- Closes a folding mini quadcopter over its warm main board and holds the tops of two arm hinges. 100,000 a year.
- Datum: x forward, y left, z up from the floor, mm.
- Sits on a deck at z 32 with this outline (x, half width): -46.7, 12.8; -38.5, 16.3; -18, 17.3; 1, 17.5; 7, 23.7; 47.4, 23.7; 59.8, 11.6. In front, the frame's own nose rises to z 40.7.
- The frame has wells for 1.7 mm screws from below, with seats for the cover at z 41.2 at (31.4, ±8.6) and z 38 at (-39.4, ±10.2). Round each seat a collar, 3.8 across inside, stands 0.8 higher.
- Hinge posts: 4 mm, at (19, ±18.3), up to z 40.2. The arms' eyes, 11.4 across and 5.2 high, need 0.15 play.
- Necks 8 wide point 47° outward from forward and fold 110° rearward. Thrust lifts each open arm with 0.75 N, 73 mm from its post.
- Button at x 1.8: 8.3 across, with a 3.5 wide neck reaching x -3.2.
- Leads reach z 45.5.

The cover must keep two hinges upright, so it is more than a lid. Over each post stands a socket whose end face lies at z 37.35, which leaves the eye its 0.15 mm. A rib runs along the open neck and ends in the side wall, about 6.1 mm from the post's axis. The thrust tips the eye about its far edge, and the rib takes about 0.75 × 79 / 11.8 = 5.0 N.

ABS, injection moulded, with a 1.2 mm wall and sides drafted by 3°. The crown at z 48.4 clears the leads. Notches in the rim, up to z 37.7, let the necks swing.

Four bosses of 3.5 mm hang down to the frame's wells, so no screw shows from above. Five long slots in the rear roof and thirteen small ones in the nose scoop let heat out. The small ones cut a 45° slope straight along the draw, so the mould needs no slide. The button's opening leaves 0.25 mm all round.

The part in CadQuery (millimetres):

```python
"""Top cover."""

import math
import cadquery as cq

WALL = 1.2
PIN_DRAFT = 0.6
SCREW_PILOT = 1.35
PILOT_DEPTH = 4.5
BOSS_D = 3.5
LEAD_IN = 0.3
DECK = 32                      # top of the frame's deck, rim of the top cover
CEILING = DECK - WALL
TAIL = -46.7
UPPER_PLAN = [(TAIL, 12.8), (-38.5, 16.3), (-18, 17.3), (1, 17.5), (7, 23.7), (47.4, 23.7), (59.8, 11.6)]
CANOPY_DRAFT = 3
CROWN_X, CROWN_Z, CROWN_R = 7, 48.4, 255
BACK_ROUND = 2.2
WING = [(17, 0.6), (22.2, 1.9), (23.9, 5.6), (28, 14.5)]      # y, and drop under the crown
PANEL_EDGE = [(3, 16.8, 0.05), (9, 16.6, 0.5), (16, 16.4, 0.6), (23, 16.2, 0.6), (29.8, 15.9, 0.6), (36, 14.8, 0.5), (42.2, 13.6, 0.4)]   # the middle panel's bevelled step: x, y, height
NOSE_FACETS = [((29.8, 16.4, 46.8), (41.5, 14.3, 45.6), (40, 22.2, 43.8)),
               ((52.4, 13.4, 43.9), (59, 11.4, 42), (47.5, 23, 41.9))]
NOSE_SLOPE = ((52.4, 0, 43.9), (59, 0, 42), (59, 10, 42))
BROW = 40.7                    # seam of cover and frame round the nose
BROW_BAND = 0.4
LAMP_LEAN, CHIN_LEAN = 19, 39
SCOOP_X, SCOOP_Z, SCOOP_HALF, SCOOP_SLOPE = 42.8, 44.2, 12.8, 45
GRILLE_COUNT, GRILLE_PITCH, GRILLE_SLOT = 13, 2, (1.2, 1.0)
VENT = [(-39.3, 6.1), (-20.7, 6.9)]
VENT_DEPTH, VENT_COUNT, VENT_PITCH, VENT_SLOT = 0.9, 5, 2.3, (15.4, 1.1)
BUTTON_X, BUTTON_D, BUTTON_NECK, BUTTON_ROOT, BUTTON_GAP = 1.8, 8.3, 3.5, -3.2, 0.25
COVER_SCREWS = {(31.4, 8.6): 41.2, (-39.4, 10.2): 38}         # place, and the height at which the deck's well meets the cover's boss
BULKHEAD = 35.6
ARM_DRAFT = 3
NECK_HALF = 3.9
KNEE_HALF = 4
WRIST_HALF = 4.5
EYE_HUB = 6
EYE_HIGH = 5.2
POST_D = 4
END_PLAY = 0.15
SHOE = (8, 2)                                       # the cover's rib that bears on an open front arm: reach before the side wall trims it to about 6, width
NOTCH_PLAY = 0.25                                   # the notch's edge stands back from the neck's sweep


class Arm:
    """An arm in its own frame: origin on the pivot at the height of its underside, x toward the motor; it folds clockwise."""

    def __init__(self, pivot, motor, floor, seat, knee, fold, hand):
        self.pivot = pivot
        self.motor = motor
        self.floor = floor     # height of its underside
        self.seat = seat       # height of the face that its eye turns on
        self.knee = knee
        self.fold = fold
        self.hand = hand       # the side on which it is used unmirrored

    @property
    def length(self):
        return math.dist(self.pivot, self.motor)

    @property
    def eye_top(self):
        return self.seat + END_PLAY + EYE_HIGH

    @property
    def neck_angle(self):
        return math.degrees(math.atan2(self.knee[1], self.knee[0]))

    def middle(self, x):
        return self.knee[1] * min(x / self.knee[0], (self.length - x) / (self.length - self.knee[0]))

    def heading(self, side):
        return side * math.degrees(math.atan2(self.motor[1] - self.pivot[1], self.motor[0] - self.pivot[0]))

    def point(self, side, x, y, folded=0):
        """Where a point of the unmirrored arm's plan lies in the craft."""
        flip = side * self.hand
        turn = math.radians(self.heading(side) - flip * folded)
        y *= flip
        return (self.pivot[0] + x * math.cos(turn) - y * math.sin(turn),
                side * self.pivot[1] + x * math.sin(turn) + y * math.cos(turn))

    def by_neck(self, side, plan):
        """A plan that is given along and across the neck, as it lies in the craft."""
        return [self.point(side, *p, -self.neck_angle) for p in plan]


LEFT, RIGHT = 1, -1
SIDES = (LEFT, RIGHT)
FRONT = Arm(pivot=(19, 18.3), motor=(57, 81), floor=29.5, seat=DECK, knee=(19.5, 3.9), fold=110, hand=RIGHT)
TILT_AT = (46, 0, 18.3)


def tan(degrees):
    return math.tan(math.radians(degrees))


def both_sides(half):
    """A plan that is symmetric about x."""
    return [(x, -y) for x, y in half] + half[::-1]


def symmetric(half):
    """A cross-section that is symmetric about its upright axis."""
    return half + [(-y, z) for y, z in half[::-1]]


def pairs(*points):
    return [(x, side * y) for x, y in points for side in SIDES]


def oblong(x0, x1, y0, y1):
    return [(x0, y0), (x1, y0), (x1, y1), (x0, y1)]


def inset(points, by):
    """The polygon with every side moved inward."""
    corners = [cq.Vector(x, y, 0) for x, y in points]
    way = math.copysign(1, sum(a.cross(b).z for a, b in zip(corners, corners[1:] + corners[:1])))
    inward = [cq.Vector(0, 0, way).cross(b - a).normalized() for a, b in zip(corners, corners[1:] + corners[:1])]
    moved = [p + (inward[k - 1] + inward[k]) * (by / (1 + inward[k - 1].dot(inward[k]))) for k, p in enumerate(corners)]
    return [(p.x, p.y) for p in moved]


def outline(points, z=0):
    return cq.Wire.makePolygon([cq.Vector(x, y, z) for x, y in points], close=True)


def drafted(points, z0, z1, draft=0, level=None):
    """An extrusion from z0 that narrows toward z1; it has the given outline at level (z0 if left out)."""
    if not draft:
        return cq.Solid.extrudeLinear(outline(points, z0), [], cq.Vector(0, 0, z1 - z0))
    slope = tan(draft) * math.copysign(1, z1 - z0)
    level = z0 if level is None else level
    return cq.Solid.makeLoft([outline(inset(points, slope * (z - level)), z) for z in (z0, z1)], True)


def pin(at, d, z0, z1, draft=PIN_DRAFT):
    """A round boss or hole, d across at z0, that narrows toward z1."""
    high = z1 - z0
    return cq.Solid.makeCone(d / 2, d / 2 - high * tan(draft), high, cq.Vector(*at, z0), cq.Vector(0, 0, 1))


def pilot(at, z):
    """The cored hole for a thread-forming screw, with its lead-in and draft; it has its size half way down the thread."""
    r = lambda h: SCREW_PILOT / 2 + (PILOT_DEPTH / 2 - h) * tan(PIN_DRAFT)
    steps = [(0, 0), (r(0) + LEAD_IN, 0), (r(LEAD_IN), LEAD_IN), (r(PILOT_DEPTH), PILOT_DEPTH), (0, PILOT_DEPTH)]
    return cq.Workplane("XZ", origin=(*at, z)).polyline(steps).close().revolve(360, (0, 0, 0), (0, 1, 0))


def beyond(plane):
    """All that lies on the outer side of a plane."""
    return cq.Workplane(plane).rect(300, 300).extrude(150)


def facet(points, side=LEFT, depth=0):
    """The plane through three points of an upper face, lowered by depth."""
    a, b, c = (cq.Vector(x, side * y, z) for x, y, z in points)
    normal = (b - a).cross(c - a).normalized()
    normal = normal * math.copysign(1, normal.z)
    return cq.Plane(origin=a - normal * depth, xDir=b - a, normal=normal)


def roof(depth):
    """The crown and the sloping wings, turned about the crown's centre."""
    half = [(y, CROWN_Z - drop) for y, drop in WING] + [(WING[-1][0], CEILING - 10)]
    points = inset(symmetric(half[::-1]), depth)
    radius, centre = CROWN_R - depth, CROWN_Z - CROWN_R
    y = points[len(half) - 1][0]
    z = centre + math.sqrt(radius ** 2 - y ** 2)
    return (
        cq.Workplane("YZ", origin=(CROWN_X, 0, 0))
        .moveTo(y, z)
        .threePointArc((0, centre + radius), (-y, z))
        .polyline(points[len(half) + 1:] + points[:len(half) - 1], includeCurrent=True)
        .close()
        .revolve(36, (0, centre, 0), (1, centre, 0))
        .rotate((CROWN_X, 0, centre), (CROWN_X, 1, centre), -18)
    )


def panel_step(side, depth):
    """What is taken off a wing beside the raised middle panel."""
    def section(x, y, high):
        radius = math.sqrt(CROWN_R ** 2 - y ** 2)
        z = CROWN_Z - CROWN_R + math.sqrt(radius ** 2 - (x - CROWN_X) ** 2) - depth
        y -= depth * tan(12)
        corners = [(y - 1.5, z + high), (y + 1.5, z - high), (y + 7, z - high - 0.3), (y + 7, z + 2)]
        return cq.Wire.makePolygon([cq.Vector(x, side * v, w) for v, w in corners], close=True)
    return cq.Solid.makeLoft([section(*row) for row in PANEL_EDGE], True)


def canopy(depth=0):
    """The top cover's outside, or the room that lies depth inside it."""
    body = (
        cq.Workplane(obj=drafted(inset(both_sides(UPPER_PLAN), depth), DECK - depth, CROWN_Z + 1, CANOPY_DRAFT, level=DECK))
        .intersect(roof(depth))
        .edges()
        .filter(lambda e: e.BoundingBox().zmin > BROW - 2 and e.Center().x < BUTTON_ROOT)
        .fillet(BACK_ROUND - depth)
    )
    for plane in [facet(NOSE_SLOPE, depth=depth), *(facet(f, side, depth) for f in NOSE_FACETS for side in SIDES)]:
        body = body.cut(beyond(plane))
    for side in SIDES:
        body = body.cut(panel_step(side, depth))
    scoop = inset(oblong(SCOOP_X, UPPER_PLAN[-1][0], -SCOOP_HALF, SCOOP_HALF), -depth * tan(SCOOP_SLOPE / 2))
    body = body.cut(drafted(scoop, SCOOP_Z - depth, CROWN_Z, -SCOOP_SLOPE))
    vent = drafted(inset(both_sides(VENT), -depth), CROWN_Z, BROW - 2, CANOPY_DRAFT, level=CROWN_Z - 3)
    return body.cut(cq.Workplane(obj=vent).cut(roof(VENT_DEPTH + depth)))


def nose_planes(depth=0):
    """The left lamp face, the right one and the chin, which lean back under the brow."""
    level = BROW - BROW_BAND
    edge = inset(both_sides(UPPER_PLAN), (level - DECK) * tan(CANOPY_DRAFT))
    n = len(UPPER_PLAN)
    planes = []
    for corner, tip, lean in ((n + 1, n, LAMP_LEAN), (n - 2, n - 1, LAMP_LEAN), (n - 1, n, CHIN_LEAN)):
        a, b = cq.Vector(*edge[corner], level), cq.Vector(*edge[tip], level)
        out = (b - a).cross(cq.Vector(0, 0, 1)).normalized()
        out = out * math.copysign(1, out.x)
        normal = (out - cq.Vector(0, 0, tan(lean))).normalized()
        planes.append(cq.Plane(origin=a - normal * depth, xDir=b - a, normal=normal))
    return planes


def nose_space(depth):
    """What lies under the brow, in front of the nose faces set back by depth."""
    space = cq.Workplane(obj=drafted(oblong(BULKHEAD - 2, 2 * TILT_AT[0], -27, 27), CEILING - 1, BROW))
    inside = space
    for plane in nose_planes(depth):
        inside = inside.cut(beyond(plane))
    return space.cut(inside)


def arm_plan(arm):
    """The plan of neck and beam."""
    half = [(0, NECK_HALF), (arm.knee[0], KNEE_HALF), (arm.length - 5, WRIST_HALF)]
    return [(x, arm.middle(x) - w) for x, w in half] + [(x, arm.middle(x) + w) for x, w in half[::-1]]


def swing(arm, side):
    """The plan of what an arm's neck sweeps."""
    plan = inset(arm_plan(arm), -0.03)
    rim = [(arm.knee[0] + 2, 0, arm.fold * k / 3) for k in (1, 2)]
    points = [(*plan[5], 0), (*plan[4], 0), *rim, (*plan[1], arm.fold), (*plan[0], arm.fold)]
    return [arm.point(side, *p) for p in points]


def front_notch(side):
    """The cover's notch for a front arm."""
    return drafted(inset(swing(FRONT, side), -NOTCH_PLAY), CEILING, FRONT.eye_top + 0.1 + NOTCH_PLAY, ARM_DRAFT, level=FRONT.floor)


def button_opening(gap):
    neck = BUTTON_X - BUTTON_ROOT + gap
    return (
        cq.Workplane("XY", origin=(BUTTON_X, 0, CROWN_Z + gap - 0.1))
        .circle(BUTTON_D / 2 + gap)
        .extrude(-3)
        .union(
            cq.Workplane("XY", origin=(BUTTON_X - neck / 2, 0, CROWN_Z + gap - 0.1))
            .rect(neck, BUTTON_NECK + 2 * gap)
            .extrude(-3)
        )
    )


eye_top = FRONT.eye_top
bosses = [pin(at, BOSS_D, seat, CROWN_Z, -PIN_DRAFT) for place, seat in COVER_SCREWS.items() for at in pairs(place)]
for side, at in zip(SIDES, pairs(FRONT.pivot)):      # sockets for the front posts, each tied to the wall by a rib that bears on the open arm
    bosses.append(pin(at, EYE_HUB, eye_top, CROWN_Z, -PIN_DRAFT))
    bosses.append(drafted(FRONT.by_neck(side, oblong(0, SHOE[0], -SHOE[1] / 2, SHOE[1] / 2)), eye_top, CROWN_Z, -PIN_DRAFT))
fittings = cq.Workplane(obj=bosses[0].fuse(*bosses[1:])).intersect(canopy(WALL / 2))

part = canopy().cut(canopy(WALL)).cut(nose_space(WALL))
for side in SIDES:
    part = part.cut(front_notch(side))
part = part.union(fittings)
for place, seat in COVER_SCREWS.items():
    for at in pairs(place):
        part = part.cut(pilot(at, seat))
for at in pairs(FRONT.pivot):
    part = part.cut(pin(at, POST_D + 0.15, eye_top, eye_top + 7))
    part = part.cut(pin(at, POST_D + 2 * LEAD_IN, eye_top, eye_top + LEAD_IN, 45))

vent_slots = (
    cq.Workplane("XY", origin=((VENT[0][0] + VENT[1][0]) / 2 + 0.4, 0, CROWN_Z + 1))
    .rarray(1, VENT_PITCH, 1, VENT_COUNT)
    .rect(*VENT_SLOT)
    .extrude(BROW - CROWN_Z)
)
grille = (
    cq.Workplane("XY", origin=(SCOOP_X - 0.8, 0, CROWN_Z + 1))
    .rarray(1, GRILLE_PITCH, 1, GRILLE_COUNT)
    .rect(*GRILLE_SLOT)
    .extrude(BROW - CROWN_Z)
)

result = part.cut(vent_slots).cut(grille).cut(button_opening(BUTTON_GAP))
```
